Inside a contactor's plastic shell ends a thin coil lead at 230 V and 70 mA; outside, an electrician connects a 1.5 mm2 wire with an M3 fork. The piece that joins them passes through a 2 mm wall at the joint between the shell's two halves, which close over it; from the wall's outer face, the M3 x 6 mm screw with its clamp washer stands 5 mm out, on a ledge that is 10 mm deep and has room for 8 mm of width, with a blind hole under the screw, 4.9 mm wide and 8.5 mm deep from the joint; the lead is soldered 8 mm inward of the same face. The screw is tightened and loosened many times over the years and must not turn the piece with it, and 8,000 are needed a year.

Current is no issue here: the narrowest part, 3 x 1.5 mm, carries 0.07 A. What counts is a thread that lasts and a shape that cannot turn.

I blank it from 1.5 mm brass strip, which solders well and forms easily, and tin it for the solder and the fork. At M3 the bare strip would give only 1.5 / 0.5 = 3 turns of thread. The die therefore draws a collar 1.3 mm long below the hole, and the tapped length of 2.8 mm has 5.6 turns. That saves a separate nut in a place where nobody could hold one.

The outer part is 7 mm wide and 9 mm long, so its straight sides bear on a recess in the shell when the screw is turned. Inward it narrows to a tag 3 mm wide, which needs only a small slot in the wall and keeps the solder joint inside, away from the screwdriver.

The model, in OpenSCAD:

```openscad
// Coil terminal. Its tag reaches through the shell's wall, and takes the coil's lead.
// y counts outward from the contactor's middle, so the wall's outer face is at K_L / 2 = 43; z counts up from the strip's underside.

$fn = 96;

K_L = 86;
K_SCREW_Y = 48;
COIL_STRIP_W = 7;
COIL_STRIP_TO = 52;
COIL_TAG_W = 3;
COIL_TAG_Y = 35;
STRIP_T = 1.5;
THREAD_COLLAR = 1.3;
SMALL_TERMINAL = [3, 6, 6.4, 6.4];
eps = 0.01;

// A flat strip with rounded corners, from start to end along y.
module pad(wide, t, start, end, r) {
    linear_extrude(t)
        translate([0, (start + end) / 2])
            offset(r)
                square([wide - 2 * r, end - start - 2 * r], center = true);
}

// A drawn collar lengthens its thread.
module terminal_strip(wide, t, start, end, screw_y) {
    difference() {
        union() {
            pad(wide, t, start, end, t / 2);
            translate([0, screw_y, -THREAD_COLLAR])
                cylinder(d = SMALL_TERMINAL[0] + t, h = THREAD_COLLAR + t / 2);
        }
        translate([0, screw_y, -THREAD_COLLAR - eps])
            cylinder(d = SMALL_TERMINAL[0], h = t + THREAD_COLLAR + 2 * eps);  // M3
    }
}

module terminal() {
    terminal_strip(COIL_STRIP_W, STRIP_T, K_L / 2, COIL_STRIP_TO, K_SCREW_Y);
    pad(COIL_TAG_W, STRIP_T, COIL_TAG_Y, K_L / 2 + STRIP_T, STRIP_T / 2);
}

terminal();
```
